- Closes the front of a revolving lathe centre's housing and holds its front bearing. A repairer must be able to take it off.
- Zero is the housing's front face, plus toward the work.
- Housing: flat face out to Ø38.5; register Ø35 H6 from −6 to −0.3; internal thread M34 x 1 from −14.5 to −7.
- Front needle bearing ring Ø28 x 13, pressed in, at −9 to 4. It brings 2,770 N sideways at −2.5.
- Wave spring Ø27.5 at −9.6 to −9, pushing that ring forward with 58 N.
- A ball bearing's outer ring, Ø26, at −14.6 to −9.6, must touch nothing round it.
- Shaft seal Ø26 x 4, pressed in, at 4.5 to 8.5; a Ø20.013 shaft turns through it at up to 4,000 rpm.
- Room: a Ø30 washer turns behind −18; nothing beyond 14 in front.
- Chips and coolant strike the front. 5,000 a year.

The side load should reach the housing without going through the thread. The pilot, Ø34.996, therefore lies directly round the bearing seat, with 3.5 mm of steel between them. The M34 x 1 thread behind it only pulls the shoulder against the housing's face.

Nothing rolls on this part, so C45 will do without hardening. It is turned from bar. Thread, pilot, seat and seal pocket are cut in one chucking, which keeps them on one axis; pilot and seat are ground later, again in one chucking so that they stay on it, and the rest stays black.

The Ø27.988 seat grips the bearing, which goes in from behind up to a ledge at 4. The seal goes in first, into its own Ø26 pocket. Behind the seat the bore opens to Ø28.4, which leaves the ball bearing's ring at least 1.1 mm free all round.

At the front a Ø20.8 mouth, 1.2 mm long, leaves 0.39 mm round the shaft to hold chips off the seal. Two Ø2.5 holes, 30 mm apart, take a pin spanner.

The model, in CadQuery:

```python
"""Cap. The axis is z, with z = 0 at its back end, 14 mm behind the housing's front face, and plus toward the work."""

from math import radians, tan
import cadquery as cq

SHANK_L = 69
HEAD_L = 32
FRONT_Z = SHANK_L + HEAD_L
ROLLER_D = 28
ROLLER_W = 13
THRUST_W = 9
BEARING_W = 5
SPRING_W = 0.6
SPACER_W = 3.4
SEAL_D = 26
SEAL_W = 4
ROLLER_SEAT_D = ROLLER_D - 0.012  # fit M6: the front bearing is pressed into the cap
REGISTER_D = 35  # H6: it centres the cap and takes the front bearing's load
PILOT_D = REGISTER_D - 0.004  # h4
BACK_WALL = 5
FLOOR_Z = SHANK_L + BACK_WALL
SPACER_Z = FLOOR_Z + THRUST_W
BEARING_Z = SPACER_Z + SPACER_W
SHOULDER_Z = BEARING_Z + BEARING_W
ROLLER_Z = SHOULDER_Z + SPRING_W
LEAD, EDGE = 0.5, 0.3
SEAL_Z = ROLLER_Z + ROLLER_W + LEAD
CAP_THREAD = 34
RELIEF_W, RELIEF_DEPTH, RUNOUT_W = 2, 0.2, 1
SEAT_LEAD = 1
NOSE_Z, CAP_D, NOSE_D, CAP_CROWN, NOSE_R = 110.7, 38, 34.2, 30, 1
SPIGOT_L, CAP_THREAD_L, CAP_NECK_D, THREAD_CHAMFER = 14, 6.5, 32.5, 0.7  # done up to 25 Nm against the body's face
MOUTH_D, CAP_BORE = 20.8, 28.4
SPANNER_D, SPANNER_DEPTH, SPANNER_SPAN = 2.5, 3, 30  # pin spanner holes
CAP_Z = FRONT_Z - SPIGOT_L
CAP_L = NOSE_Z - CAP_Z
PILOT_Z = CAP_THREAD_L + RELIEF_W
MOUTH_Z, RING_Z, LEDGE_Z = SEAL_Z + SEAL_W - CAP_Z, ROLLER_Z - CAP_Z, ROLLER_Z + ROLLER_W - CAP_Z
DRILL_POINT = 118


def turned(points):
    """A solid turned about z from its half section, given as (diameter, height)."""
    return (
        cq.Workplane("XZ")
        .polyline([(d / 2, z) for d, z in points])
        .close()
        .revolve(360, (0, 0, 0), (0, 1, 0))
    )


def drilled(d, depth, point=DRILL_POINT):
    """A blind hole with the drill's point, from the origin along -z."""
    return turned([(0, 0), (d, 0), (d, -depth), (0, -depth - d / 2 / tan(radians(point / 2)))])


outline = (
    cq.Workplane("XY")
    .moveTo(0, CAP_L)
    .lineTo(NOSE_D / 2, CAP_L)
    .radiusArc((CAP_D / 2, SPIGOT_L), CAP_CROWN)
    .lineTo(0, SPIGOT_L)
    .close()
)
nose = cq.Sketch().face(outline.val()).vertices(">Y and (not <X)").fillet(NOSE_R).reset()
cap = cq.Workplane("XZ").placeSketch(nose).revolve(360, (0, 0, 0), (0, 1, 0))

# Thread and pilot, each with its relief
relief_d = REGISTER_D - 2 * RELIEF_DEPTH
cap = cap.union(
    turned(
        [
            (0, 0),
            (CAP_THREAD - 2 * THREAD_CHAMFER, 0),
            (CAP_THREAD, THREAD_CHAMFER),
            (CAP_THREAD, CAP_THREAD_L),
            (CAP_NECK_D, CAP_THREAD_L),
            (CAP_NECK_D, PILOT_Z),
            (PILOT_D - 2 * EDGE, PILOT_Z),
            (PILOT_D, PILOT_Z + EDGE),
            (PILOT_D, SPIGOT_L - RUNOUT_W),
            (relief_d, SPIGOT_L - RUNOUT_W),
            (relief_d, SPIGOT_L),
            (0, SPIGOT_L),
        ]
    )
)

# Spring room, bearing seat and seal pocket, with their lead-ins
cap = cap.cut(
    turned(
        [
            (0, 0),
            (CAP_BORE, 0),
            (CAP_BORE, RING_Z - SEAT_LEAD),
            (ROLLER_SEAT_D, RING_Z),
            (ROLLER_SEAT_D, LEDGE_Z - RUNOUT_W),
            (CAP_BORE, LEDGE_Z - RUNOUT_W),
            (CAP_BORE, LEDGE_Z),
            (SEAL_D + 2 * RELIEF_DEPTH, LEDGE_Z),
            (SEAL_D, LEDGE_Z + LEAD),
            (SEAL_D, MOUTH_Z),
            (MOUTH_D, MOUTH_Z),
            (MOUTH_D, CAP_L),
            (0, CAP_L),
        ]
    )
)

spanner_hole = drilled(SPANNER_D, SPANNER_DEPTH)
for x in (-SPANNER_SPAN / 2, SPANNER_SPAN / 2):
    cap = cap.cut(spanner_hole.translate((x, 0, CAP_L)))

result = cap
```
